- A robot's vertical arm, reaching into moulds; 1,000 mm stroke. 300 a year.
- Datum: middle of the lower end; x right, y back, z up.
- Left face: size 15 rail along y -2, M4 every 60 mm. Belt anchors, each 30 mm long, held by M4 pairs at y 33.5, 14 mm apart along z, in slots that let them slide 3 mm.
- The anchors meet fixed buffers 149 mm apart overall, 3 mm past the top of the stroke and 4 mm past its bottom.
- Right face: five brackets with M4 pairs at y 6 and 16: z 89, 490, 662, 834, 1,006.
- Lower end: a wrist plugs inside, with M6 at z 9 and 28, front and back.
- Top: a cap, M3 at (-16.5, 14) and (17, -14).
- Lowest position: 1,033 mm hangs below the guide. Wrist and part, 4.7 kg, then brake at 22 m/s² along y; sideways moves happen with the arm raised.
- Keep it light: it lifts at 2 g.

Stroke, buffers, overrun and anchors add up to 1,000 + 149 + 7 + 60 = 1,216 mm, so the arm is 1,220 mm long with 2 mm beyond each anchor.

Hard braking acts along y while the arm hangs low, so the section is 80 mm deep that way and only 40 mm wide. With I of about 7 × 10⁵ mm⁴ the end moves about 1 mm, the arm's own mass included.

Most walls are 3.5 mm, to save weight. Threads need more, so the left wall is 7 mm behind rail and anchors, and the right one 6 mm behind the brackets. An extrusion die puts that metal exactly there; a standard tube would need inserts or a thick wall all round. 366 m a year justifies the die.

6063-T6 extrudes well in such a hollow shape. The thick walls also give the cap's M3 screws enough metal at the end. Rail and anchor holes are drilled in one set-up, so belt and rail stay parallel.

The model, in build123d:

```python
"""Arm profile."""

import math
from collections import namedtuple
from build123d import *

SKIM = 1                                            # milled off the side of the steel beam that the arm's carriage runs along; the arm isn't milled
RAIL_PITCH = 60
GUIDE_H = 24
IDLER_D = 50
IDLER_X = -43
BELT_LINE = IDLER_X - IDLER_D / 2
ANCHOR_SLOT = 3
CARRIAGE_X = 1382
STRIP_W = 80
STRIP_FACE = STRIP_W / 2 - SKIM
Y_PLATE_AT = (CARRIAGE_X + STRIP_FACE + GUIDE_H, -433)
Y_PLATE_T = 15
Z_GUIDE_Y = 20
Z_DRIVE = (115, 194)
ARM_W, ARM_D, ARM_L, ARM_R, ARM_Z = 40, 80, 1220, 3, -350
ARM_WALL, RAIL_PAD, CLAMP_PAD = 3.5, 7, 6
Z_RAIL_Y = -2
ARM_AT = (Y_PLATE_AT[0] + Y_PLATE_T + GUIDE_H + ARM_W / 2, Y_PLATE_AT[1] + Z_GUIDE_Y - Z_RAIL_Y, ARM_Z)
Z_BELT_Y = Y_PLATE_AT[1] + Z_DRIVE[0] + BELT_LINE - ARM_AT[1]
Z_ANCHOR_Z = (17, 1203)
Z_ANCHOR_SCREWS = (8.5, 7)
ANCHOR_SET = (-ANCHOR_SLOT / 2, 0)                  # the lower anchor lies against its screws; the upper one slides to tension the belt
CLAMP_Z = 490
CLAMP_PITCH = 172
COUPLING_Z = 84
COUPLING_T = 10
FOOT_SCREWS = (6, 16)
ADAPTER_SCREWS = (9, 28)
PX, NX, PY, NY, PZ, NZ = (1, 0, 0), (-1, 0, 0), (0, 1, 0), (0, -1, 0), (0, 0, 1), (0, 0, -1)
CUT = Mode.SUBTRACT
STANDING = (Align.CENTER, Align.CENTER, Align.MIN)
PITCH = {2.5: 0.45, 3: 0.5, 4: 0.7, 5: 0.8, 6: 1, 8: 1.25, 10: 1.5, 12: 1.75, 16: 1.5, 25: 1.5, 32: 1.5, 40: 1.5}
CLEARANCE = {2.5: 2.9, 3: 3.4, 4: 4.5, 5: 5.5, 6: 6.6, 8: 9}
COUNTERBORE = {3: 6, 4: 8, 5: 10, 6: 11}
POINT = math.tan(math.radians(31))                  # of a 118 degree drill, a unit of radius
Holes = namedtuple("Holes", "at way d depth through kind sink head fine", defaults=(True, "drilled", None, None, None))


def tapped(m, at, way, depth, through=False, fine=None):
    return Holes(at, way, m, depth, through, "tapped", fine=fine)


def pitch_of(holes):
    return holes.fine or PITCH[holes.d]


def passage(m, at, way, depth, sunk=0):
    return Holes(at, way, CLEARANCE[m], depth, sink=(COUNTERBORE[m], sunk) if sunk else None)


def core_of(holes):
    """Diameter and full depth of the drilled hole."""
    if holes.kind != "tapped":
        return holes.d, holes.depth
    return holes.d - pitch_of(holes), holes.depth + 2 * pitch_of(holes)


def frame(origin, z_dir, x_dir=None):
    return Location(Plane(origin=origin, x_dir=x_dir, z_dir=z_dir))


def drill(*patterns):
    for holes in patterns:
        with Locations(*[frame(at, holes.way) for at in holes.at]):
            Cylinder(holes.d / 2, holes.depth, align=STANDING, mode=CUT)
            if holes.sink:
                Cylinder(holes.sink[0] / 2, holes.sink[1], align=STANDING, mode=CUT)
            if holes.head:
                Cone(holes.head / 2, 0, holes.head / 2, align=STANDING, mode=CUT)
            if holes.kind == "reamed":
                Cone(holes.d / 2 + 0.3, holes.d / 2, 0.3, align=STANDING, mode=CUT)
            if not holes.through:
                d, depth = core_of(holes)
                Cylinder(d / 2, depth, align=STANDING, mode=CUT)
                with Locations((0, 0, depth)):
                    Cone(d / 2, 0, d / 2 * POINT, align=STANDING, mode=CUT)


def span(size, middle=0):
    return middle - size / 2, middle + size / 2


def row(length, pitch, start=0):
    """Places at that pitch, centred on the length."""
    count = int((length - 14) // pitch)
    return [start + (length - count * pitch) / 2 + k * pitch for k in range(count + 1)]


ARM_CAP_SCREWS = [(RAIL_PAD / 2 - ARM_W / 2, 14), (ARM_W / 2 - CLAMP_PAD / 2, -14)]
CLAMPS_Z = [CLAMP_Z + k * CLAMP_PITCH for k in range(4)]
ARM_HOLES = {
    "rail": tapped(4, [(-ARM_W / 2, Z_RAIL_Y, z) for z in row(ARM_L, RAIL_PITCH)], PX, RAIL_PAD, True),
    "belt anchors": tapped(4, [(-ARM_W / 2, Z_BELT_Y + Z_ANCHOR_SCREWS[0], z) for at, by in zip(Z_ANCHOR_Z, ANCHOR_SET) for z in span(2 * Z_ANCHOR_SCREWS[1], at + by)], PX, RAIL_PAD, True),
    "clamps": tapped(4, [(ARM_W / 2, y, z) for z in (*CLAMPS_Z, COUPLING_Z + COUPLING_T / 2) for y in FOOT_SCREWS], NX, CLAMP_PAD, True),
    "adapter front": passage(6, [(0, -ARM_D / 2, z) for z in ADAPTER_SCREWS], PY, ARM_WALL),
    "adapter back": passage(6, [(0, ARM_D / 2, z) for z in ADAPTER_SCREWS], NY, ARM_WALL),
    "cap": tapped(3, [(x, y, ARM_L) for x, y in ARM_CAP_SCREWS], NZ, 9),
}


def arm_section():
    """A hollow extrusion, thickened where the rail and the clamps are screwed on."""
    x, y = ARM_W / 2 - ARM_WALL, ARM_D / 2 - ARM_WALL
    rail, clamp = RAIL_PAD - ARM_W / 2, ARM_W / 2 - CLAMP_PAD
    with BuildSketch() as room:
        Polygon((-x, -y), (x, -y), (x, -25), (clamp, -21), (clamp, 20), (x, 24), (x, y), (rail, y), (rail, -9), (-x, -14), align=None)
        fillet(room.vertices(), 1.5)
    with BuildSketch() as section:
        RectangleRounded(ARM_W, ARM_D, ARM_R)
        add(room.sketch, mode=CUT)
    return section.sketch


section = arm_section()
with BuildPart() as arm:
    extrude(section, ARM_L, PZ)
    drill(*ARM_HOLES.values())

result = arm.part
```
